- Fixed internal gear of a planetary stirring head, and also the head's outer wall.
- Datum: its lower face. A bed plate closes it at 61.5 mm; a drum closes it below, with a sealed spigot of 165.9 mm diameter, 7 mm long.
- Eight M5 screws run from the bed plate through to the drum, on a 176 mm circle, first at 22.5°. Two 5 mm dowels from the bed plate sit on that circle at 0 and 180°.
- Two planets orbit at radius 49: module 2, 31 teeth, 20°, between 10.5 and 36.5 mm. Their carrier is 150 mm across.
- The arm's shell leaves 186.9 mm.
- Load: 237 N·m in normal stirring, up to 390 if one scraper jams, all through one planet.
- Food-grade grease.
- 120 a year.

The orbit and the planets call for 80 teeth of module 2. In a jam one planet presses 390 / 0.08 = 4,880 N on a tooth, which makes a contact stress of about 650 MPa. Annealed 304 would dent, so the ring is 420, quenched and tempered before turning.

The bore above and below the teeth is 166 mm, just over the tooth roots at 165. A broach can run straight through, and the drum's spigot finds a plain sealing bore. The teeth are 28 mm wide, 1 mm more than the planets at each end, with tips at 156.4 mm, clear of the carrier.

Outside it is 186 mm, which the shell just passes. That leaves a 10 mm wall for the 5.5 mm screw holes, with 2.25 mm on either side.

The dowel holes are blind, 11 mm deep, and reamed for a press fit.

CAD program (CadQuery, mm):

```python
"""Ring gear."""

import cadquery as cq
from math import acos, cos, degrees, pi, radians, sin, tan

THICK = 9.53
EDGE, LEAD = 0.5, 1  # chamfers: a broken edge, a lead-in
CLEAR = {3: 3.2, 4: 4.5, 5: 5.5, 6: 6.6, 8: 9, 10: 11, 12: 13, 16: 17.5}
PIN_PRESS = 0.02
BED_TOP = -17
BED_Z = BED_TOP - THICK
GEAR_M = 2
RING_TEETH = 80
GEAR_FACE = 26
BACKLASH = 0.15
GEAR_Z = -77.5
HEAD_D = 186
RING_BORE = 166
RING_Z = -88
RING_PCD = 176
RING_SCREWS = 8


def polar(r, angle, z=0):
    return (r * cos(radians(angle)), r * sin(radians(angle)), z)


def bolt_circle(pcd, count, start=0, z=0):
    return [polar(pcd / 2, start + 360 * k / count, z) for k in range(count)]


def section(profile):
    """The half section of a turned piece, from corners (diameter, z)."""
    return cq.Workplane("XZ").polyline([(d / 2, z) for d, z in profile]).close()


def blind(d, depth):
    """The room of a blind hole whose mouth is the origin."""
    profile = [(0, 0), (d, 0), (d, -depth), (0, -depth - 0.3 * d)]
    return section(profile).revolve(360, (0, 0, 0), (0, 1, 0))


def tooth_flank(module, teeth, tip, root, thinner):
    """Radii and half angles along an involute flank of 20 degrees, from root to tip."""
    pitch = module * teeth / 2
    base = pitch * cos(radians(20))
    involute = lambda r: tan(acos(min(base / r, 1))) - acos(min(base / r, 1))
    half = (pi * module / 2 - thinner) / (2 * pitch) + involute(pitch)
    start = max(base, root)
    radii = [root] * (root < base - 0.05) + [start + (tip - start) * (k / 5) ** 1.5 for k in range(6)]
    return [(r, degrees(half - involute(r))) for r in radii]


def gear_corners(module, teeth, inner=False):
    """The corners of a gear with a tooth on +x; inner: of the hole in a ring gear."""
    pitch = module * teeth / 2
    flank = (tooth_flank(module, teeth, pitch + 1.25 * module, pitch - 0.9 * module, -BACKLASH) if inner else
             tooth_flank(module, teeth, pitch + module, pitch - 1.25 * module, BACKLASH))
    flank = flank[::2] + flank[-1:] * (len(flank) % 2 == 0)
    tooth = [(r, -a) for r, a in flank] + flank[::-1]
    return [polar(r, 360 * k / teeth + a)[:2] for k in range(teeth) for r, a in tooth]


RING_L = BED_Z - RING_Z
RING_FACE = (GEAR_Z - 1 - RING_Z, GEAR_Z + GEAR_FACE + 1 - RING_Z)
RING_TIP = GEAR_M * (RING_TEETH - 1.8)
RING = [
    (RING_BORE, LEAD), (RING_BORE + 2 * LEAD, 0),
    (HEAD_D - 2 * EDGE, 0), (HEAD_D, EDGE),
    (HEAD_D, RING_L - EDGE), (HEAD_D - 2 * EDGE, RING_L),
    (RING_BORE + 2 * EDGE, RING_L), (RING_BORE, RING_L - EDGE),
    (RING_BORE, RING_FACE[1]), (RING_TIP, RING_FACE[1]),
    (RING_TIP, RING_FACE[0]), (RING_BORE, RING_FACE[0]),
]

ring = section(RING).revolve(360, (0, 0, 0), (0, 1, 0))

teeth = (
    cq.Workplane("XY")
    .polyline(gear_corners(GEAR_M, RING_TEETH, inner=True))
    .close()
    .extrude(RING_L)
)
ring = ring.cut(teeth)

screws = (
    cq.Workplane("XY")
    .pushPoints(bolt_circle(RING_PCD, RING_SCREWS, 22.5))
    .circle(CLEAR[5] / 2)
    .extrude(RING_L)
)
ring = ring.cut(screws)

for place in bolt_circle(RING_PCD, 2, 0, RING_L):
    ring = ring.cut(blind(5 - PIN_PRESS, 11).translate(place))

result = ring
```
